Housing of a hand-held radio remote for a building-site machine; 120 a year, with little money for tooling.

- Datum: middle of the front; x right, y up.
- Controls by thread: sticks 22 mm at (±63, 0); stop 16 at (0, -28); buttons 12 at (±57, -39) and (±83, -39); dials 10 at (±32, -39). They reach up to 30 behind the front and clamp up to 3 mm, including a 1 mm metal face.
- Display: window 44 x 25 at (0, 12); module screws at (±28, 12), 11 deep.
- Circuit board: screws at (±37, -21) and (±37, 29), 44 deep.
- A guard ring lands 8 below the front at (±12, 68) and (±90, -63).
- A sealed back closes it 69 behind the front. Its screws stand at (±94.5, 0) and (0, 55.5). The guard's two lower screws run on through the case into posts of the back, which end 11 below the front.
- Dust and drops.

At 120 a year a mould would not pay, so the case is sintered in PA12 and dyed. That also allows posts and ears with no regard for draft.

- **Shell:** 202 mm wide, 119 high and 68 deep, with 3 mm walls that thicken to as much as 4.2 on the sloping shoulders. It narrows toward the top, where only the display and the circuit board need room.
- **Front:** a recess of 1 mm takes the metal face. Two millimetres of plastic remain under it, so the controls clamp 3 mm in all. Openings are 0.6 mm over the threads, for the scatter of sintering. A gap of 0.6 mm runs round the display's glass, and a module laid dry on the plastic behind it would let dust in. So the module is bedded in a bead of silicone on the 2 mm where it overlaps the window's edge, all the way round, and screwed down while the bead is wet. The silicone is a neutral-curing one, as the acid from the common kind corrodes copper. To change the display, the bead has to be cut.
- **Posts:** 7 mm posts reach back to the display module and the board, each with a 2.3 mm pilot for a 2.9 mm tapping screw. Three more, 8 mm thick, take the back's screws.
- **Ears:** three, 3 mm thick, with their tops 8 mm below the front. The guard screws to them outside the shell, so its screws do not pierce the sealed space.
- **Rear:** fully open, which lets the powder out and the wiring in.

The model, in CadQuery:

```python
"""Remote case."""

import math
import cadquery as cq

CLEAR = {3: 3.4, 4: 4.5, 5: 5.5, 6: 6.6, 8: 9, 10: 11, 12: 13.5}
SIDES = (-1, 1)  # left, right
BOARD_T = 1.6
STOP_D = 16
RAIL_BACK = -8
FACE = [(97, -53, 3), (97, 8, 4), (70, 40, 80), (23, 50, 1), (23, 56, 1)]
SHELL = [(101, -57, 6), (101, 10, 8), (72, 43, 80), (26, 54, 2), (26, 62, 2)]
SHELL_DEEP, SHELL_WALL, FACE_T, PANEL_T, POST_D = 68, 3, 1, 3, 7
SILL_SCREW = (90, -63)
SILL_BOSS = (14, 6.5)
BRIDGE_SCREW = (12, 68)
PILOT_D, PILOT_DEEP, DISPLAY_DEEP = 2.3, 9, 8  # for 2.9 tapping screws
STICK_X = 63
STICK_D = 22
DISPLAY, DISPLAY_Y = (44, 25), 12  # the module is bedded in silicone round this window
MUSHROOM_Y, BUTTON_Y, GREEN_X, RED_X, DIAL_X = -28, -39, 83, 57, 32
REMOTE_BOARD_Z = -46
REMOTE_POSTS = [(x, y) for x in (-37, 37) for y in (-21, 29)]
BACK_SCREWS, DISPLAY_SCREWS = [(-94.5, 0), (94.5, 0), (0, 55.5)], [(-28, 12), (28, 12)]


def outline(points):
    """A face through these corners; the third number rounds that corner."""
    sketch = cq.Sketch().polygon([p[:2] for p in (*points, points[0])])
    for x, y, r in points:
        sketch = sketch.reset().vertices(cq.selectors.NearestToPointSelector((x, y, 0))).fillet(r)
    return sketch.reset()


def both_sides(half):
    """An outline that is symmetric about its second axis, from its right half."""
    return [*half, *[(-p[0], *p[1:]) for p in half[::-1]]]


def level(z):
    return cq.Workplane("XY", origin=(0, 0, z))


PANEL_HOLES = [*[(s * STICK_X, 0, STICK_D) for s in SIDES], (0, MUSHROOM_Y, STOP_D),
               *[(s * x, BUTTON_Y, 12) for s in SIDES for x in (GREEN_X, RED_X)],
               *[(s * DIAL_X, BUTTON_Y, 10) for s in SIDES]]


def panel_openings(body, depth, spare):
    for x, y, d in PANEL_HOLES:
        body = body.cut(level(0).center(x, y).circle((d + spare) / 2).extrude(-depth))
    window = outline(both_sides([(DISPLAY[0] / 2, DISPLAY_Y + s * DISPLAY[1] / 2, 1) for s in SIDES]))
    return body.cut(level(0).placeSketch(window).extrude(-depth))


def shell_plan(inset=0):
    return outline(both_sides([(x - inset, y - math.copysign(inset, y), max(r - inset, 1)) for x, y, r in SHELL]))


SILL_SCREWS, BRIDGE_SCREWS = ([(s * x, y) for s in SIDES] for x, y in (SILL_SCREW, BRIDGE_SCREW))
EAR = (RAIL_BACK - SHELL_WALL, RAIL_BACK)  # the guard lies on three ears of the case
BRIDGE_PAD = (BRIDGE_SCREW[0] + POST_D, (SHELL[-1][1] - 1, BRIDGE_SCREW[1] + POST_D - 1))

case = level(0).placeSketch(shell_plan()).extrude(-SHELL_DEEP)

pad_x, (pad_y0, pad_y1) = BRIDGE_PAD
case = case.union(
    level(EAR[0]).center(0, (pad_y0 + pad_y1) / 2).rect(2 * pad_x, pad_y1 - pad_y0).extrude(SHELL_WALL)
)
for x, y in SILL_SCREWS:
    case = case.union(
        level(EAR[0])
        .center(x, (y + SHELL[0][1]) / 2)
        .slot2D(abs(SHELL[0][1] - y) + SILL_BOSS[0], SILL_BOSS[0], 90)
        .extrude(SHELL_WALL)
    )
case = case.cut(
    level(RAIL_BACK).pushPoints([*SILL_SCREWS, *BRIDGE_SCREWS]).circle(CLEAR[3] / 2).extrude(-SHELL_WALL)
)

face_plan = outline(both_sides([(x + 0.3, y + math.copysign(0.3, y), r) for x, y, r in FACE]))
case = case.cut(level(0).placeSketch(face_plan).extrude(-FACE_T))
case = case.cut(level(-PANEL_T).placeSketch(shell_plan(SHELL_WALL)).extrude(-SHELL_DEEP))

for points, d, end in ((BACK_SCREWS, POST_D + 1, -SHELL_DEEP), (REMOTE_POSTS, POST_D, REMOTE_BOARD_Z + BOARD_T),
                       (DISPLAY_SCREWS, POST_D, -PANEL_T - DISPLAY_DEEP)):
    pilot_end = min(end + PILOT_DEEP, 0.5 - PANEL_T)
    case = case.union(level(end).pushPoints(points).circle(d / 2).extrude(-PANEL_T - end))
    case = case.cut(level(end).pushPoints(points).circle(PILOT_D / 2).extrude(pilot_end - end))

case = panel_openings(case, PANEL_T, 0.6)

result = case
```
